Here is the fixed jaw of an eyelash curler: a curved edge that presses the lashes into a soft pad and must bend them, not cut them.

It is carried by two parallel steel posts, 2.4 mm round and 32 mm apart. Take the datum midway between their tips; depths run down along the posts, and "front" is away from the eye. When the jaws close, the centre line of the pad's face lies 7.1 mm in front and 3.7 mm deep at the middle, 4.3 mm in front and 4.3 mm deep at 10 mm to either side, and 0.9 mm in front and 5.0 mm deep at 14 mm. The edge should follow it. The moving jaw needs the posts free from 7.5 mm depth downwards.

The pad pushes up with 50 N, spread over about 25 mm. The eyelid sits in the hollow, so nothing sharp there. We make 500,000 a year, plated after assembly.

Edge and mountings can be one strip of S355, 0.76 mm thick, made in a progressive die. The band is bent to 15.6 mm radius, with a 2 mm straight in the middle, which brings the crown 7.1 mm in front of the posts.

The pad's line gets deeper towards the sides, so the working edge is cut to fall 1.4 mm from middle to ends. Both its corners are rounded by 0.25 mm for the lashes. Left square from the die, the band's top edge and the sleeves' edges would be too sharp beside the eyelid: their corners are rounded by 0.2 mm, by tumbling the formed plates before welding. The program leaves only the short steps between band and sleeves square; the tumbling rounds these too.

The band is 5.5 mm high in the middle, where bending is greatest: 244 N·mm / 3.8 mm³ = 64 MPa. With the arc's twist I estimate 130 MPa, and 220 MPa in the sleeves. Towards the ends the top edge steps down.

Each end is curled 295° into a sleeve, 4.4 mm high. Its 2.46 mm bore slides onto the post and lets the plate be set level before spot welding, which carries the 25 N per post. The sleeves end 5.7 mm below the post tips, clear of the moving jaw.

The part in CadQuery (millimetres):

```python
"""Upper plate. The origin lies midway between the posts, 20.9 mm below their tips; z runs up along them, and -y is the front."""

from math import asin, cos, degrees, radians, sin, sqrt
import cadquery as cq

WIRE = 2.4
POST_X = 16
PLATE_T = 0.76
PLATE_R = 15.6  # to the middle of the strip
PLATE_MIDDLE, PLATE_RUN = 2, 0.8  # straights in the middle and before each sleeve
SLEEVE_Z, SLEEVE_H = 15.2, 4.4
SLEEVE_BORE = WIRE + 0.06  # slides onto its post
SLEEVE_ANGLE = 295  # curled from behind the post round to its front
EDGE_Z, EDGE_DROP = 17.05, 1.4  # the working edge in the middle, and its fall to the ends
EDGE_R = 0.25  # rounds the edge over which the lashes bend
RIM_R = 0.2  # tumbled, for the eyelid: the band's top edge and the sleeves; the short steps between them are drawn square
CROWN_Z = 22.6
STEP, SCOOP, PLATE_END = (9.9, 21.6), (11.5, 20.5), (14.7, 19.8)  # (x, z) along the top edge


def plate_layout():
    """The angle of each half arc, and the y of the plate's crown, that bring the sleeves onto the posts."""
    across, reach = PLATE_R + (SLEEVE_BORE + PLATE_T) / 2, POST_X - PLATE_MIDDLE / 2
    angle = degrees(asin(reach / sqrt(across**2 + PLATE_RUN**2)) - asin(PLATE_RUN / sqrt(across**2 + PLATE_RUN**2)))
    return angle, across * cos(radians(angle)) - PLATE_RUN * sin(radians(angle)) - PLATE_R


def plate_front():
    """The band seen from the front, between the sleeves."""
    end, top = PLATE_END
    return (
        cq.Workplane("XZ")
        .moveTo(-end, EDGE_Z - EDGE_DROP)
        .threePointArc((0, EDGE_Z), (end, EDGE_Z - EDGE_DROP))
        .lineTo(end, top)
        .threePointArc(SCOOP, STEP)
        .threePointArc((0, CROWN_Z), (-STEP[0], STEP[1]))
        .threePointArc((-SCOOP[0], SCOOP[1]), (-end, top))
        .close()
    )


angle, crown = plate_layout()


def on_arc(r, a):
    """The point at radius r of the plate's right arc, a degrees on from the middle."""
    return PLATE_MIDDLE / 2 + r * sin(radians(a)), crown + PLATE_R - r * cos(radians(a))


def on_sleeve(r, a):
    """The point at radius r about the right post, a degrees along the curl."""
    turn = radians(90 + angle - a)
    return POST_X + r * cos(turn), r * sin(turn)


front_r, back_r = PLATE_R + PLATE_T / 2, PLATE_R - PLATE_T / 2
bore_r, sleeve_r = SLEEVE_BORE / 2, SLEEVE_BORE / 2 + PLATE_T

plate = (
    cq.Workplane("XY")
    .moveTo(0, crown - PLATE_T / 2)
    .lineTo(*on_arc(front_r, 0))
    .threePointArc(on_arc(front_r, angle / 2), on_arc(front_r, angle))
    .lineTo(*on_arc(back_r, angle))
    .threePointArc(on_arc(back_r, angle / 2), on_arc(back_r, 0))
    .lineTo(0, crown + PLATE_T / 2)
    .close()
    .extrude(CROWN_Z + 1)
    .mirror("YZ", union=True)
    .intersect(plate_front().extrude(PLATE_R, both=True))
)
plate = (
    plate.edges()
    .filter(lambda e: e.Center().z < EDGE_Z + EDGE_R and e.Length() > 1.2 * PLATE_T)
    .fillet(EDGE_R)
    .edges("not |Z")
    .filter(lambda e: e.Center().z > PLATE_END[1] + RIM_R)
    .fillet(RIM_R)
)

sleeve = (
    cq.Workplane("XY", origin=(0, 0, SLEEVE_Z))
    .moveTo(*on_arc(front_r, angle))
    .lineTo(*on_sleeve(bore_r, 0))
    .threePointArc(on_sleeve(bore_r, SLEEVE_ANGLE / 2), on_sleeve(bore_r, SLEEVE_ANGLE))
    .lineTo(*on_sleeve(sleeve_r, SLEEVE_ANGLE))
    .threePointArc(on_sleeve(sleeve_r, SLEEVE_ANGLE / 2), on_sleeve(sleeve_r, 0))
    .lineTo(*on_arc(back_r, angle))
    .close()
    .extrude(SLEEVE_H)
    .edges()
    .filter(lambda e: e.Center().x > POST_X or e.Center().y < -PLATE_T / 2)  # the curl and its free end; the straight's edges follow on
    .fillet(RIM_R)
)

result = plate.union(sleeve).union(sleeve.mirror("YZ"))
```
